The lid of an outdoor line-marking robot has a roof with sloping edges on six upright sides, and this part forms three of them: left side, left rear taper and tail. Measured from the middle plane, forward from the tail and up from the ground, its outer corners are at 206 mm left and 680 mm forward, 206 mm left and 224 mm forward, 159 mm left at the tail, and 159 mm right at the tail; the roof's 45 degree slope starts 330 mm up, a deck lies at 242 mm with a soft seal that works at 5.5 mm high, and M4 threads stand behind the tail 138 mm each side of the middle, 255 mm up. A pull on the lid's mast puts up to 100 N on each of these screws, and 200 are needed a year.

Three flat walls in a row can be one strip with two bends, which leaves welded corners only at its ends. I use 1.5 mm 5052 aluminium: it folds at a tight radius, welds to the roof and takes 100 N at a screw without trouble.

The bends are about 12 degrees between side and taper and 78 degrees between taper and tail. The lower edge is at 247.5 mm, so it presses the seal to its working height. The upper edge stops 0.6 mm below the roof's shoulder, where the inner edges of wall and slope meet; the open outside of that joint takes the weld, which is ground flush. Both ends stop at the inner corner, 1.5 mm short at the front and 1.2 mm at the tail, so the neighbouring walls meet them the same way.

Two 4.5 mm holes in the tail take the screws, 7.5 mm above the lower edge.

CAD program (CadQuery, mm):

```python
"""Left cover wall."""

import math
import cadquery as cq

SKIN_T = 1.5
CLEAR = {3: 3.4, 4: 4.5, 5: 5.5, 6: 6.6}  # clearance holes
SPONGE_GAP = 5.5
COVER_L, COVER_HALF, COVER_TAIL, COVER_KINK = 680, 206, 159, 224
SHOULDER_Z = 330
COVER_SCREW_Z, TAIL_LUG_X = 255, 138
DECK_Z = 242

BEND_R = SKIN_T  # inside radius of a bend
MITRE = SKIN_T * math.tan(math.radians(22.5))  # roof and walls meet on their inner edges; the seam is welded and ground flush
BOTTOM_Z, TOP_Z = DECK_Z + SPONGE_GAP, SHOULDER_Z - MITRE

# Corners of the strip from above, drawn out sharp
taper = math.atan2(COVER_HALF - COVER_TAIL, COVER_KINK)
tail_x = COVER_TAIL - SKIN_T * math.tan((math.pi / 2 - taper) / 2)
front_y = COVER_L - SKIN_T
outer_kink = (-COVER_HALF, COVER_KINK)
outer_tail = (-COVER_TAIL, 0)
inner_kink = (-COVER_HALF + SKIN_T, COVER_KINK + SKIN_T * math.tan(taper / 2))
inner_tail = (-tail_x, SKIN_T)

# Three walls from one strip. Its ends stop at the inner corners.
wall = (
    cq.Workplane("XY", origin=(0, 0, BOTTOM_Z))
    .polyline([
        (-COVER_HALF, front_y),
        outer_kink,
        outer_tail,
        (tail_x, 0),
        (tail_x, SKIN_T),
        inner_tail,
        inner_kink,
        (-COVER_HALF + SKIN_T, front_y),
    ])
    .close()
    .extrude(TOP_Z - BOTTOM_Z)
)

# Bends
for (x, y), radius in (
    (outer_kink, BEND_R + SKIN_T),
    (outer_tail, BEND_R + SKIN_T),
    (inner_kink, BEND_R),
    (inner_tail, BEND_R),
):
    corner = cq.selectors.NearestToPointSelector((x, y, (BOTTOM_Z + TOP_Z) / 2))
    wall = wall.edges("|Z").edges(corner).fillet(radius)

# Cover screws in the tail
screws = (
    cq.Workplane("XZ")
    .pushPoints([(-TAIL_LUG_X, COVER_SCREW_Z), (TAIL_LUG_X, COVER_SCREW_Z)])
    .circle(CLEAR[4] / 2)
    .extrude(-6)
)

result = wall.cut(screws)
```
